Two levelling rods in a robot arm each need a pin at both ends, four per robot and 1,200 a year. The pin is fixed in the rod's eye and turns in a bearing boss beside it.

Zero is the boss's face, positive into the boss. The eye has a 21 mm bore from −28 to −2. In the boss, a seal for a 20 mm shaft sits at 1.5 to 6.5. Then come two taper roller bearings of 15 mm bore with a spacer between them; the first cone starts at 9.25 and the second ends at 37.8. Both must be clamped endways.

The rod pulls and pushes with up to 2 kN, its middle plane at −19, so the pin is overhung. At some joints the bearings are drawn on by a puller at the pin's free end, with 4 kN. The rod is loose on the bench when the pin goes in.

Bending settles this pin. The rod's force acts 33 mm from the middle of the first bearing, so 2,000 × 33 = 66 N m meets a 15 mm journal: about 200 MPa. Plain mild steel would leave little for fatigue, so I use 42CrMo4, turned and ground.

The pin steps down from its head, so it presses in from the rod's back. The seat is 21.04 for a 21 bore. The seal's track is 20 and slips through the eye without being scratched. The journal is 15.015, and its shoulder at 9.25 locates the first cone.

A head 34 across and 6 thick bears on the back of the eye, so the puller cannot draw the pin out of the rod. The free end stops at 37.25, half a millimetre inside the second cone, and an end washer can clamp the whole stack. Its M6 thread is 14 deep and sees 200 MPa under the puller.

The model, in build123d:

```python
"""Rod pin."""

import math
from types import SimpleNamespace as Sizes
from build123d import *

FLIP = Rot(180, 0, 0)
LEAD_IN = 0.5
PITCH = {3: 0.5, 4: 0.7, 5: 0.8, 6: 1, 8: 1.25, 10: 1.5, 12: 1.75}
CLEARANCE = {3: 3.4, 4: 4.5, 5: 5.5, 6: 6.6, 8: 9, 10: 11, 12: 13.5}
DRILL_POINT = 140
BEARING_FIT = 0.015
SMALL = Sizes(boss=54, bore=15, outside=35, width=11.75, cup=10, cone=11, abutment=29, cage=2, seat=21, press=0.04, seal=(20, 30, 5), cap=54, crown=29, cap_high=14, room=24,
              screw=3, screw_r=22, relief=0, washer=22, end_screw=6, spacer=21, rollers=14, roller=4.7, race=13.6)
CAP_SPIGOT = 2.5
SHIM = 1
SEAL_SHOULDER = 1.5
PIN_HEAD = 6
RUNNING_GAP = 2
PIN_HEAD_D = 34
PIN_DIMPLE = 14
HORN_NEAR = 122
CRANK = Sizes(near=200, far=160, hub_far=146, parting=182, floor=184, end_floor=190, back_floor=173)
ROD = Sizes(far=132, near=150, eye=44, collar=30, rim=5, sunk=5)
ROD_FIXED_END = HORN_NEAR + RUNNING_GAP


def chamfered(profile):
    """A turned profile of (diameter, z) or (diameter, z, chamfer) as plain (radius, z) points."""
    points, result = [Vector(p[0] / 2, p[1]) for p in profile], []
    for k, (given, point) in enumerate(zip(profile, points)):
        if len(given) == 2:
            result.append(point)
        else:
            result += [point + (other - point).normalized() * given[2] for other in (points[k - 1], points[(k + 1) % len(points)])]
    return [(p.X, p.Y) for p in result]


def spun(profile):
    return Solid.revolve(Face(Wire.make_polygon([(r, 0, z) for r, z in chamfered(profile)])), 360, Axis.Z)


def point_depth(d):
    return d / 2 / math.tan(math.radians(DRILL_POINT / 2))


class TappedHole(BasePartObject):
    """A blind thread below z = 0, drilled three pitches deeper unless that depth is given; its mouth is opened as deep as relief."""

    def __init__(self, d, depth, drilled=None, relief=0):
        core, drilled = d - PITCH[d], drilled or depth + 3 * PITCH[d]
        mouth = [(CLEARANCE[d], 1), (CLEARANCE[d], -relief), (d, -relief - point_depth(CLEARANCE[d] - d))] if relief else [(d, 1)]
        super().__init__(spun([(0, 1), *mouth, (d, -depth), (core, -depth), (core, -drilled), (0, -drilled - point_depth(core))]), mode=Mode.SUBTRACT)


class Bore(BasePartObject):
    """A stepped bore below z = 0 from (diameter, depth) pairs; then come that step's lead-in and, if it differs, the lead-in's depth."""

    def __init__(self, *steps, above=0):
        profile, top = [(0, above), (steps[0][0] + 2 * sum(steps[0][2:3]), above)], 0
        for d, depth, *lead in steps:
            profile += [(d + 2 * lead[0], -top), (d, -top - lead[-1])] if lead else [(d, -top)]
            profile.append((d, -depth))
            top = depth
        super().__init__(spun([*dict.fromkeys(profile), (0, -top)]), mode=Mode.SUBTRACT)


def far(point, z):
    return Pos(*point, z) * FLIP


def seal_room(size):
    """From the back of a pivot's boss to its first bearing."""
    return SEAL_SHOULDER + size.seal[2] + size.cage


EYE_LONG = ROD.near - ROD_FIXED_END


def shaft_profile(size, head, behind, thick):
    """z = 0 is the face of the boss that the shaft enters; its head lies behind that. The seal's track is thinner than the press seat, and passes it untouched."""
    shoulder, end = seal_room(size) + size.width - size.cone, thick + SHIM - CAP_SPIGOT - size.width + size.cone - 0.5
    seat, track, journal = size.seat + size.press, size.seal[0], size.bore + BEARING_FIT
    return [(0, -behind - PIN_HEAD), (head, -behind - PIN_HEAD, 1.5), (head, -behind, 0.3), (seat, -behind), (seat, -RUNNING_GAP - 1.5), (track, -RUNNING_GAP), (track, shoulder, 0.8),
            (journal, shoulder), (journal, end, LEAD_IN), (0, end)]


ROD_PIN = shaft_profile(SMALL, PIN_HEAD_D, RUNNING_GAP + EYE_LONG, CRANK.near - CRANK.far)
END_THREAD, DIMPLE_DEEP = 14, 3
profile = ROD_PIN
size = SMALL

with BuildPart() as shaft:
    add(spun(profile))
    with Locations((0, 0, profile[-1][1])):
        TappedHole(size.end_screw, END_THREAD)
    with Locations(far((0, 0), profile[0][1])):
        Bore((PIN_DIMPLE, DIMPLE_DEEP))

result = shaft.part
```
